- Carries the cable end of a switchboard's 400 A main breaker. The other end hangs on its copper straps.
- Datum: the section's centreline, the breaker's mid height, and the front face of the steel rail beside it.
- Rail: M6 threads 228 mm out, at heights ±31.75 mm. Its outer edge is at 245 mm.
- Breaker: flat back 30 mm in front of the rail face, reaching out to 317 mm. Two M5 screws come through it from the front, 285 mm out, at heights ±31.75 mm.
- When cables are clamped, the fitter's key may push the breaker back with 100 N.
- The breaker must come off from the front, with nothing to hold behind it.
- Indoor room at 40 °C.
- 1,000 a year; a hardened press die pays from 5,000.

The breaker's screws lie 57 mm farther out than the rail's threads and 30 mm in front of them. I bridge this with a Z of 2 mm galvanised steel, laser-cut and bent, since 1,000 a year don't pay for a die.

The web stands at 246 mm, at the rail's outer edge, so the foot keeps its full bearing on the rail and the front flange overhangs as little as it can. That flange ends 14 mm beyond the breaker's screws. A push of 100 N at its outer edge acts 52 mm from the web. With 96 mm of width the section modulus is 64 mm³, and 100 x 52 / 64 = 81 MPa.

Nobody can hold a nut behind the breaker, and 2 mm of sheet gives an M5 thread only 2.5 turns. The two front holes are therefore 6.4 mm, for self-clinching nuts. Two 7 mm holes in the foot take the rail's screws.

The model, in CadQuery:

```python
"""Main bracket."""

import cadquery as cq

STEP = 31.75  # the 1.25 in grid of rails, bars and plates
BRACKET_T, BRACKET_R, BRACKET_TOE = 2, 2, 14
CLEAR = 7
CLINCH_5 = 6.4
BUS_Y = 157.5
RAIL_HOLE_X = 228
MAIN_X, MAIN_Y, MAIN_POLE = -151, 126, 63.5
WALLS = (-MAIN_POLE / 2, MAIN_POLE / 2)
BACK_SHEET_T = 1.5
MOUNT_X = -134
MAIN_BRACKET_W, MAIN_BRACKET_WEB = 96, 246


def bracket(web_x, end_x, top_y, width, feet, top_x, tops, top_d, t=BRACKET_T, r=BRACKET_R):
    """Stands on the rail's front face (z = 0), about the line of its holes, with x outward, y along the rail and z forward.
    It reaches forward to top_y, which like BUS_Y, the rail face, is a depth behind the switchboard's front."""
    h, high, web = t / 2, BUS_Y - top_y, web_x - RAIL_HOLE_X
    toe, end = -BRACKET_TOE, end_x - RAIL_HOLE_X
    back, front = web - h, web + h
    return (
        cq.Workplane("XZ")
        .polyline([
            (toe, 0), (front, 0), (front, high - t), (end, high - t),
            (end, high), (back, high), (back, t), (toe, t),
        ])
        .close()
        .extrude(width / 2, both=True)
        .edges(cq.selectors.NearestToPointSelector((back, 0, t))).fillet(r)
        .edges(cq.selectors.NearestToPointSelector((front, 0, high - t))).fillet(r)
        .edges(cq.selectors.NearestToPointSelector((front, 0, 0))).fillet(r + t)
        .edges(cq.selectors.NearestToPointSelector((back, 0, high))).fillet(r + t)
        .copyWorkplane(cq.Workplane("XY", origin=(0, 0, high)))
        .pushPoints([(0, y) for y in feet])
        .hole(CLEAR)
        .copyWorkplane(cq.Workplane("XY", origin=(0, 0, high)))
        .pushPoints([(top_x - RAIL_HOLE_X, y) for y in tops])
        .hole(top_d)
    )


x = -MAIN_X - MOUNT_X

result = bracket(MAIN_BRACKET_WEB, x + BRACKET_TOE, MAIN_Y + BACK_SHEET_T, MAIN_BRACKET_W, [-STEP, STEP], x, WALLS, CLINCH_5)
```
